The intake paddle of a pool skimmer runs across a channel between two hulls. Design the support for its port end, which drops into the hull from above together with the paddle.

Heights are from the paddle's axis, x from the craft's middle, in mm. The hull wall lies from x 111 to 114 and has an upward-open U-slot of radius 23.5 round the axis. The under-deck's upper face is at height 22, and its opening ends at x 102; from there a notch 48 wide runs on through it to the slot. Two hull bosses, with pilots for 2.9 screws, stand at x 109, 40.5 fore and aft, tops at height 31.

The paddle's journal is 7.84 across and its shoulder is at x 100.4; it needs 0.6 end play. It runs in a bought bush: 10 outside, 10 long including a flange 15 x 1. A splash hood, radii 34 to 36.2, ends at x 101.4 above height 22 and must be located. Its feet, 2.2 thick, lie on the under-deck and reach 35.5 fore and aft.

A jam puts 12 N on the journal. Chlorinated water, sun-warmed; 20,000 a year.

This part fills a slot in the hull as well as carrying a bearing, so I mould it in ASA, which stands the pool's water and sun.

A 2.4 mm plate stands at x 102, at the edge of the under-deck's opening. From it an oblong sleeve of 23 mm radius runs out to x 115 and fills the slot's round bottom with about 0.7 mm of play. Above height 12 the sleeve rounds off, and the gap on each side grows to 3.4 mm at the under-deck; splash that enters there drains away through the hull, which is open to the water. A jam's 12 N goes through the ears and their screws to the hull's bosses; if the part slips fore or aft, the screws stop it within 0.2 mm, before it meets the slot's edge.

The bush's flange lies on the plate; its 1 mm leaves the paddle its 0.6 of end play. The bush grips on a land only 2.9 mm long, 0.08 mm tight. A full-length press fit would need a bore without draft.

Two ears, 3 mm thick, rest on the hull's bosses. Their screw slots are open outboard and so allow for differences in length across the craft. Above the under-deck, two curved ribs form a groove for the hood, with 0.2 mm on each side of it.

CAD program (FreeCAD, mm):

```python
"""Paddle bearer. The port end of the intake.

x points aft, y up from the paddle's axis, z to port; z = 0 lies 90 from the craft's middle.
UNDER_Z, FLOOR_Z, AXLE_Z and EAR_Z are heights above the keels.
"""

import math
import FreeCAD as App
import Part
from FreeCAD import Vector

DRAFT = 1
RIB_DRAFT = 0.6
LAND = 2.9
CLEAR = 3.2
HULL_WALL, UNDER_Z = 3, 124
FLOOR_Z = UNDER_Z + HULL_WALL
HULL_IN = 111
AXLE_Z = 105
CASE_X = 90
CASE_R = 23
CASE_WALL = 2.4
CHEEK_Z = 12
EAR_X, EAR_Y, EAR_Z, EAR_T = 109, 40.5, 136, 3
HOOD_R = 34
HOOD_T = 2.2
HOOD_FOOT = 35.5
BUSH_OD = 10
BUSH_L = 10
BUSH_FLANGE_T = 1
BUSH_LAND_Z = 5
BUSH_TIGHT = 0.08


def polygon(points):
    return Part.Face(Part.makePolygon(points + points[:1]))


def narrowing(height, angle):
    return height * math.tan(math.radians(angle))


def tapered_case(inset, z, height, span, angle=DRAFT):
    """An oblong block; it narrows by the draft angle as it rises."""
    r = CASE_R - inset
    end = r - narrowing(height, angle)
    up = Vector(0, 0, 1)
    top = Part.makeCone(r, end, height, Vector(0, span, z), up, 180)
    bottom = Part.makeCone(r, end, height, Vector(0, 0, z), up, 180).rotated(Vector(0, 0, z), up, 180)
    middle = polygon([Vector(-r, 0, z), Vector(r, 0, z), Vector(end, 0, z + height), Vector(-end, 0, z + height)])
    return middle.extrude(Vector(0, span, 0)).multiFuse([top, bottom]).removeSplitter()


def tapered_block(w, l, height, at, angle):
    """A rectangular block on the point at; it narrows by the draft angle as it rises."""
    d = narrowing(height, angle)
    block = Part.makeWedge(-w / 2, 0, -l / 2, -l / 2 + d, -w / 2 + d, w / 2, height, l / 2, l / 2 - d, w / 2 - d)
    return block.rotated(Vector(0, 0, 0), Vector(1, 0, 0), 90).translated(at)


def arch(inner, outer, above, z, height):
    body = Part.makeCylinder(outer, height, Vector(0, 0, z))
    if inner:
        body = body.cut(Part.makeCylinder(inner, height, Vector(0, 0, z)))
    return body.common(Part.makeBox(3 * outer, 2 * outer, height, Vector(-1.5 * outer, above, z)))


def cheek(span, depth):
    """An oblong sleeve for the hull's slot, a plate with a groove for the hood, two ears."""
    floor, ear, back, reach = FLOOR_Z - AXLE_Z, EAR_Z - AXLE_Z, CHEEK_Z + CASE_WALL, EAR_X - CASE_X
    body = tapered_case(0, CHEEK_Z, depth - CHEEK_Z, span)
    outline = [(-HOOD_FOOT, floor), (HOOD_FOOT, floor), (EAR_Y + 5.5, ear), (EAR_Y + 5.5, ear + EAR_T), (-EAR_Y - 5.5, ear + EAR_T), (-EAR_Y - 5.5, ear)]
    parts = [
        arch(0, HOOD_R + HOOD_T + 2.2, floor, CHEEK_Z, CASE_WALL),
        polygon([Vector(x, y, CHEEK_Z) for x, y in outline]).extrude(Vector(0, 0, CASE_WALL)),
        arch(HOOD_R - 1.6, HOOD_R - 0.2, floor + 0.5, CHEEK_Z - 2.8, 2.8),
        arch(HOOD_R + HOOD_T + 0.2, HOOD_R + HOOD_T + 1.8, floor + HOOD_T + 0.3, CHEEK_Z - 2.8, 2.8),
    ]
    slots = []
    for x in (EAR_Y, -EAR_Y):
        parts.append(tapered_block(11, EAR_T, reach + 4.5 - back, Vector(x, ear + EAR_T / 2, back), RIB_DRAFT))
        bottom, length = reach - CLEAR / 2, ear + EAR_T + 1
        slot = polygon([
            Vector(x - CLEAR / 2 - 0.1, 0, reach + 5),
            Vector(x - CLEAR / 2, 0, bottom),
            Vector(x + CLEAR / 2, 0, bottom),
            Vector(x + CLEAR / 2 + 0.1, 0, reach + 5),
        ]).extrude(Vector(0, length, 0))
        corners = [e for e in slot.Edges if abs(e.CenterOfMass.z - bottom) < 0.01 and abs(e.Length - length) < 0.01]
        slots.append(slot.makeFillet(1.5, corners))
    body = body.multiFuse(parts).removeSplitter()
    for slot in slots:
        body = body.cut(slot)
    return body.cut(tapered_case(CASE_WALL, back, depth - back, span, -RIB_DRAFT))


def bush_seat(body, face):
    height = BUSH_L - BUSH_FLANGE_T - CASE_WALL
    outer = (BUSH_OD + 4.4) / 2
    body = body.fuse(Part.makeCone(outer, outer - narrowing(height, DRAFT), height, Vector(0, 0, face + CASE_WALL)))
    r, middle, end = (BUSH_OD - BUSH_TIGHT) / 2, face + BUSH_LAND_Z, face + BUSH_L - BUSH_FLANGE_T
    body = body.cut(Part.makeCone(r + 0.25, r, middle - LAND - face, Vector(0, 0, face)))
    body = body.cut(Part.makeCylinder(r, LAND, Vector(0, 0, middle - LAND)))
    return body.cut(Part.makeCone(r, r + 0.25, end - middle, Vector(0, 0, middle)))


bearer = bush_seat(cheek(12, HULL_IN + HULL_WALL + 1 - CASE_X), CHEEK_Z)

result = bearer.removeSplitter()
Part.show(result)
```
